A drone is lowered by hand on its cargo box, and four of these parts guide it into place. With the box off, the drone stands on them.

- Datum: z = 0 is the underside of the drone's carrier, a plate 17 mm thick with a 3.4 mm hole on this part's axis. An M3 x 25 screw comes from above.
- The box has an 8.5 mm hole below, which opens at 45° over its top 2.5 mm, to 13.5 mm at its mouth. When seated, the mouth lies at z = 0. The hole is open at the bottom, with free space below.
- Seated, the box must be placed well enough for 5 mm pins, with a 0.7 mm chamfer at the tip, to enter 5.5 mm holes.
- Load: the drone weighs at most 15.5 kg without the box. On an uneven floor two of the four may carry it, with 76 N each.
- Roofs and workshop floors, wet or dry; 48 a year.

This has to be a guide first, then a locator, and at times a leg. A round tapered peg does all three. I turn it from 6061 bar, then drill and tap its end.

It is 22 mm long. The top 5 mm are a plain 8 mm cylinder, which fits the box's hole with 0.25 mm on each side. The peg itself can sit 0.2 mm off in the carrier's 3.4 mm hole, so the pin holes may be 0.45 mm out of line. That is more than the pins' own play of 0.25 mm, but their chamfered tips enter up to 0.95 mm off and push the holes into line. Below, it tapers to 4 mm. The tip still finds the 13.5 mm mouth when the drone is held almost 5 mm off centre, and the mouth's 45° slope brings it to 2.25 mm. The peg's own slope of about 7° then draws it in.

The tip is flat, with a small chamfer. On 3.2 mm of flat, 76 N makes 9.5 MPa, which is nothing for the metal. The M3 thread is 9 mm deep, and the screw enters it by 8 mm. Where the thread ends, the taper still leaves 2 mm of wall.

The model, in FreeCAD:

```python
"""Yoke foot."""

import FreeCAD as App
import Part
from FreeCAD import Vector

M3 = 3
M3_PITCH = 0.5
LEAD_IN = 0.4
STAND_D = 8
STAND_TIP = 4
STAND_L = 22
STAND_NECK = 5
STAND_THREAD = 9


def hole(d, depth):
    return Part.makeCylinder(d / 2, depth, Vector(0, 0, -depth))


r, tip = STAND_D / 2, STAND_TIP / 2
lead_in = Part.makeCone(tip - LEAD_IN, tip, LEAD_IN, Vector(0, 0, -STAND_L))
taper = Part.makeCone(tip, r, STAND_L - LEAD_IN - STAND_NECK, Vector(0, 0, LEAD_IN - STAND_L))
neck = Part.makeCylinder(r, STAND_NECK, Vector(0, 0, -STAND_NECK))

foot = neck.multiFuse([taper, lead_in]).removeSplitter()
foot = foot.cut(hole(M3, STAND_THREAD))
foot = foot.cut(hole(M3 - M3_PITCH, STAND_THREAD + 1.5))

result = foot
Part.show(result)
```
